- Lifts one corner of a racing quadcopter; turns anticlockwise seen from above. 2,000 a year, plus crash spares.
- Must give 18 N at 30,000 rpm from a motor with 0.22 N m.
- Datum: motor's seat at z = 0, motor axis. The seat is a flat 11 mm disc; outside it the rotor slopes away to z = −2.9 at 14.3 mm radius.
- A 5 mm stud with M5 thread rises 13.5 mm. The nut is 5.8 mm high with a 10 mm flange.
- The nearest frame post is 70 mm from the axis; the neighbouring motor is 159 mm away.
- 5-inch class. Outdoors, with frequent strikes on grass and gates.

Strikes are certain, so the blade should flex before it shatters. Polycarbonate does that, and moulding repeats a twisted blade cheaply at this volume with spares.

Three blades share the 18 N. They reach 64.7 mm, which leaves 5.3 mm to the post. The outer half has about 100 mm of pitch: at 52 mm radius the chord falls 2.9 mm in 9.4. Thickness, square to the blade, runs from 2.1 mm at the root to 0.9 mm at the tip. The trailing edge is 0.8 mm along the axis, about 0.7 mm square to the blade, so that it fills, though a thinner one would drag less.

At full speed each blade pulls on the hub with an estimated 300 N. A 1.5 mm blend spreads that load at the root.

The hub is 13.2 mm across and 7 mm high, so the nut still ends 0.7 mm below the stud's tip. Solid, its wall would be 4 mm thick and sink. Between the blades, three curved pockets from below cut it to walls of about 1.4 mm, with 1° of draft. The hub must stay solid at the blade roots, each of which spans 67° of it. Pockets with an arc of 70° would run in behind both edges of each: of a root 7 mm wide, only a rib of 2.5 mm would be solid down to the seat. Their arc is therefore 30°, which, round ends included, keeps 74° solid at each root. That leaves the hub 4 mm thick behind each root, where it could sink or hide a void, so the mould must be gated there and packed until the gates freeze, and the first mouldings cut open to check. Thrust is to be tested.

The part in CadQuery (millimetres):

```python
"""Propeller CCW."""

import math
import cadquery as cq

HUB_D, HUB_H, PROP_BORE, BLADES, DRAFT = 13.2, 7, 5.05, 3, 1
BLEND_R, HUB_OVER = 1.5, 2  # the blend at each blade's root, which runs out over both faces of the hub
POCKET_R, POCKET_W, POCKET_DEPTH, POCKET_ARC = 4.55, 1.3, 4.5, 30  # the arc ends at the blades' roots, where the hub stays solid
CAMBER, TRAILING_EDGE = 0.045, 0.8  # share of the chord; a land as thin as the mould fills
BLADE = [  # radius; leading edge y, z; trailing edge y, z; thickness along z
    (4.5, 3.0, 5.3, -3.4, 1.6, 2.4), (8, 4.2, 5.8, -5.4, 0.9, 2.3), (14, 5.5, 6.3, -8.4, -0.4, 2.0), (22, 6.0, 6.4, -8.8, -0.8, 1.7),
    (32, 5.8, 6.3, -7.4, 0.4, 1.45), (42, 5.2, 5.8, -6.3, 1.4, 1.3), (52, 3.8, 4.8, -5.6, 1.9, 1.15), (59, 2.0, 4.1, -5.4, 2.1, 1.05),
    (62.5, 0.2, 3.6, -5.2, 2.2, 1), (64.5, -2.2, 3.0, -5.0, 2.3, 0.9)]


def mean_line(row, hand, u):
    """The point of a blade's cambered middle line at the share u of its chord."""
    r, lead_y, lead_z, trail_y, trail_z, _ = row
    run, fall = lead_y - trail_y, lead_z - trail_z
    return cq.Vector(r, hand * (lead_y - run * u), lead_z - fall * u + 4 * u * (1 - u) * CAMBER * (run ** 2 + fall ** 2) / run)


def aerofoil(row, hand):
    """A blade's section: the NACA four-digit thickness about the middle line, with a round nose and a thin trailing edge."""
    steps, points = [k / 7 for k in range(-7, 8)], []
    for t in steps:
        u = t * t
        half = 5 * (row[-1] - 0.3 * TRAILING_EDGE) * (0.2969 * abs(t) - 0.126 * u - 0.3516 * u ** 2 + 0.2843 * u ** 3 - 0.1036 * u ** 4) + TRAILING_EDGE / 2 * u
        points.append(mean_line(row, hand, u) + cq.Vector(0, 0, math.copysign(half, t)))
    return cq.Wire.assembleEdges([cq.Edge.makeSpline(points, parameters=steps), cq.Edge.makeLine(points[-1], points[0])])


def polar(r, angle):
    """The point at a radius and an angle in degrees."""
    return r * math.cos(math.radians(angle)), r * math.sin(math.radians(angle))


hand = 1

blade = cq.Workplane(obj=cq.Solid.makeLoft([aerofoil(row, hand) for row in BLADE]))
taper = math.tan(math.radians(DRAFT))
prop = cq.Workplane(obj=cq.Solid.makeCone(
    HUB_D / 2 + taper * HUB_OVER, HUB_D / 2 - taper * (HUB_H + HUB_OVER), HUB_H + 2 * HUB_OVER, pnt=cq.Vector(0, 0, -HUB_OVER)
)).rotate((0, 0, 0), (0, 0, 1), 180 / BLADES)
for k in range(BLADES):
    prop = prop.union(blade.rotate((0, 0, 0), (0, 0, 1), k * 360 / BLADES))
prop = prop.faces("%CONE").edges("%BSPLINE").fillet(BLEND_R)

for z in (-HUB_OVER, HUB_H):  # the hub's two faces
    prop = prop.cut(cq.Workplane("XY").workplane(offset=z).circle(HUB_D / 2 + BLEND_R).extrude(HUB_OVER))

inner, outer = POCKET_R - POCKET_W / 2, POCKET_R + POCKET_W / 2
start, end = 60 - POCKET_ARC / 2, 60 + POCKET_ARC / 2
pocket = (
    cq.Workplane("XY")
    .moveTo(*polar(inner, start))
    .threePointArc(polar(inner, 60), polar(inner, end))
    .tangentArcPoint(polar(outer, end), relative=False)
    .threePointArc(polar(outer, 60), polar(outer, start))
    .tangentArcPoint(polar(inner, start), relative=False)
    .close()
    .extrude(POCKET_DEPTH, taper=DRAFT)
)
for k in range(BLADES):
    prop = prop.cut(pocket.rotate((0, 0, 0), (0, 0, 1), k * 360 / BLADES))

result = prop.cut(cq.Workplane("XY").circle(PROP_BORE / 2).extrude(HUB_H))
```
